- Leads a fan's air out through a robot's metal service hatch, and holds an ioniser's brush in that stream.
- Datum: the hatch's inner face on the fan's axis; z runs inward.
- Hatch: 2 mm aluminium, earthed, with a 61 mm hole and four 4.5 mm holes on a 50 mm square.
- Fan: 60 x 60 x 25 mm, with holes on the same square and 4 mm flanges. Screws run from the hatch through to the fan.
- Ioniser: a body of 24 x 18 x 20 mm with two M3 fixings 34 mm apart. A 5 mm stalk reaches 15 mm from its seat, and a 6 mm brush stands on the end. The brush carries high voltage; keep it 15 mm or more from the hatch.
- Fingers must not reach the fan.
- Everything passes through an opening that leaves 40 mm above and beside the axis and 60 mm below.
- 150 a year.

High voltage beside earthed metal calls for a plastic duct that also sets the distance. Tube, grille and ioniser seat in one piece suit sintered PA12, which needs no tool for the crossing holes.

- Tube: 56 mm bore, 64 mm outside and 28 mm long. The brush stands at half length, z = 14, and its nearest point is about 18 mm from the rim of the hatch's hole.
- Four posts of 9 mm on the 50 mm square carry the long screws, so tightening them does not crush the tube.
- Grille: 60 mm across and 2.5 mm thick. It stands in the hatch's hole and centres the duct, and it keeps the metal's edge out of the stream. Nine slots, 3.5 mm wide at a pitch of 6 mm, keep fingers out and leave about half the bore open.
- Ioniser seat: a flat pad 33 mm below the axis, with a 5.5 mm hole for the stalk. Two holes take M3 inserts, because a screw cut into nylon would wear with refitting.

The part in CadQuery (millimetres):

```python
"""Air duct."""

import math
import cadquery as cq

VENT_W = 3.5
VENT_PITCH = 6
DUCT_D, DUCT_BORE, DUCT_L, DUCT_POST_D, DUCT_PAD = 64, 56, 28, 9, (44, 33)
GRILLE_D = 60
GRILLE_T = 2.5
IONISER_HOLES = 34
IONISER_STALK = (5, 15)
LEAD_IN = 0.5
CLEARANCE = {3: 3.4, 4: 4.5, 5: 5.5, 6: 6.6, 8: 9}
INSERT = {3: (4, 6), 4: (5, 8)}  # hole, length
FAN_P = 50  # pitch of the four screw holes

IONISER_SEAT = cq.Workplane("XZ", origin=(0, -DUCT_PAD[1], DUCT_L / 2))


def vents(body, across, rows):
    """Cuts slots that fill a circle."""
    for k in range(rows):
        rise = (k - (rows - 1) / 2) * VENT_PITCH
        length = round(math.sqrt(across ** 2 - 4 * rise ** 2))
        body = body.moveTo(0, rise).slot2D(length, VENT_W).cutThruAll()
    return body


duct = (
    cq.Workplane("XY")
    .circle(DUCT_D / 2)
    .extrude(DUCT_L)
    .rarray(FAN_P, FAN_P, 2, 2)
    .circle(DUCT_POST_D / 2)
    .extrude(DUCT_L)
    .moveTo(0, -DUCT_PAD[1] / 2)
    .rect(*DUCT_PAD)
    .extrude(DUCT_L)
    .moveTo(0, 0)
    .circle(DUCT_BORE / 2)
    .cutThruAll()
    .rarray(FAN_P, FAN_P, 2, 2)
    .circle(CLEARANCE[4] / 2)
    .cutThruAll()
)

# the grille stands in the hatch's hole and centres the duct
grille = (
    cq.Workplane("XY")
    .circle(GRILLE_D / 2)
    .extrude(-GRILLE_T)
    .faces("<Z")
    .edges()
    .chamfer(LEAD_IN)
)
grille = vents(grille, DUCT_BORE - 2, 9)

result = (
    duct.union(grille)
    .copyWorkplane(IONISER_SEAT)
    .pushPoints([(0, 0)])
    .hole(IONISER_STALK[0] + LEAD_IN, IONISER_STALK[1])
    .pushPoints([(-IONISER_HOLES / 2, 0), (IONISER_HOLES / 2, 0)])
    .hole(INSERT[3][0], INSERT[3][1] + 1)
)
```
